A loose hand crank drives a pasta machine. The cook plugs it into any of four equal sockets.

All distances along the axis are from the socket's mouth.
- Socket: 7.2 mm bore, 16 mm deep, with a slot across its mouth 3.5 mm wide and 5.5 mm deep, which takes the torque. The bearing journal round it is 11.85 mm across.
- The machine's cover lies 6 mm outside the mouth, with a 15 mm port. Its base reaches 21.5 mm out.
- Up to 4 N·m is needed, with less than 50 N at the hand. The lowest socket axis is 120 mm above the worktop, and the base is 21 mm high.
- A 77 mm plastic grip, up to 22 mm across, spins on the last 30 mm of the crank, on a 7 mm diameter. An M3 shoulder screw in the crank's end keeps it on. The hand's force acts 45 mm from the grip's inner end.
- Damp, floury hands; 50,000 a year.

Socket and grip both suit 7 mm round rod, so the crank is one bent piece of C45 steel, chromed against damp hands. The arm has no joint that can work loose.

The throw is 82 mm: 4 N·m / 0.082 m = 49 N. The arm still passes above the base at its lowest point. It lies 34 mm outside the mouth, clear of the base's side as well. Both bends have a 14 mm centreline radius, twice the rod's diameter, with straight rod between them for the bending tool.

A 3 mm cross hole, 4 mm inside the mouth, takes a pin that drives in the slot. The pin seats on the slot's floor, so the tip stops 1 mm short of the socket's bottom. The far end is tapped M3, 7 mm deep.

At the mouth, 49 N × 105 mm bends the rod at 153 MPa. With 59 MPa of torsion that makes about 184 MPa combined. The cross hole is the place to test for fatigue.

The worktop keeps the throw from being longer. At its lowest the grip passes 120 − 82 − 11 = 27 mm above it, and the fingers round the grip need about 25 mm. A 92 mm throw would take only 43 N at the hand, but would leave 17 mm, and the fingers would strike the worktop.

The part in FreeCAD (millimetres):

```python
"""Crank. Z is the socket's axis and points into the machine; the socket's mouth lies at Z = -82."""

import math
import FreeCAD as App
import Part
from FreeCAD import Vector

CRANK_D = 7
CRANK_THROW = 82
CRANK_BEND = 14
CRANK_ARM = -116
SOCKET_END = -82
SOCKET_DEPTH = 16
SLOT_DEPTH = 5.5
CRANK_TIP, CROSS_PIN = SOCKET_END + SOCKET_DEPTH - 1, 3
CROSS_PIN_X = SOCKET_END + SLOT_DEPTH - CROSS_PIN / 2
GRIP_X = -142
GRIP_WEB = 30
CRANK_TAP = 7
CRANK_DRILLED = 10
CRANK_END = GRIP_X - GRIP_WEB

tip = Vector(0, 0, CRANK_TIP)
end = Vector(CRANK_THROW, 0, CRANK_END)
bend_1 = Vector(CRANK_BEND, 0, CRANK_ARM + CRANK_BEND)
bend_2 = Vector(CRANK_THROW - CRANK_BEND, 0, CRANK_ARM - CRANK_BEND)
along_x = Vector(CRANK_BEND, 0, 0)
along_z = Vector(0, 0, CRANK_BEND)
to_middle = (along_x + along_z) * math.sqrt(0.5)

path = Part.Wire([
    Part.LineSegment(tip, bend_1 - along_x).toShape(),
    Part.Arc(bend_1 - along_x, bend_1 - to_middle, bend_1 - along_z).toShape(),
    Part.LineSegment(bend_1 - along_z, bend_2 + along_z).toShape(),
    Part.Arc(bend_2 + along_z, bend_2 + to_middle, bend_2 + along_x).toShape(),
    Part.LineSegment(bend_2 + along_x, end).toShape(),
])

cross_hole = Part.makeCylinder(
    CROSS_PIN / 2, 2 * CRANK_D, Vector(-CRANK_D, 0, CROSS_PIN_X), Vector(1, 0, 0)
)

tapped = [
    Part.makeCylinder(1.5, CRANK_TAP, end),
    Part.makeCylinder(2.5 / 2, CRANK_DRILLED, end),
    Part.makeCone(
        2.5 / 2, 0, 2.5 / 2 / math.tan(math.radians(59)), end + Vector(0, 0, CRANK_DRILLED)
    ),
]

profile = Part.Wire(Part.makeCircle(CRANK_D / 2, tip))
crank = path.makePipeShell([profile], True, False)
end_edges = [
    e for e in crank.Edges
    if min(abs(e.CenterOfMass.z - z) for z in (CRANK_TIP, CRANK_END)) < 0.01
]
crank = crank.makeChamfer(0.5, end_edges)

result = crank.cut([cross_hole] + tapped)
Part.show(result)
```
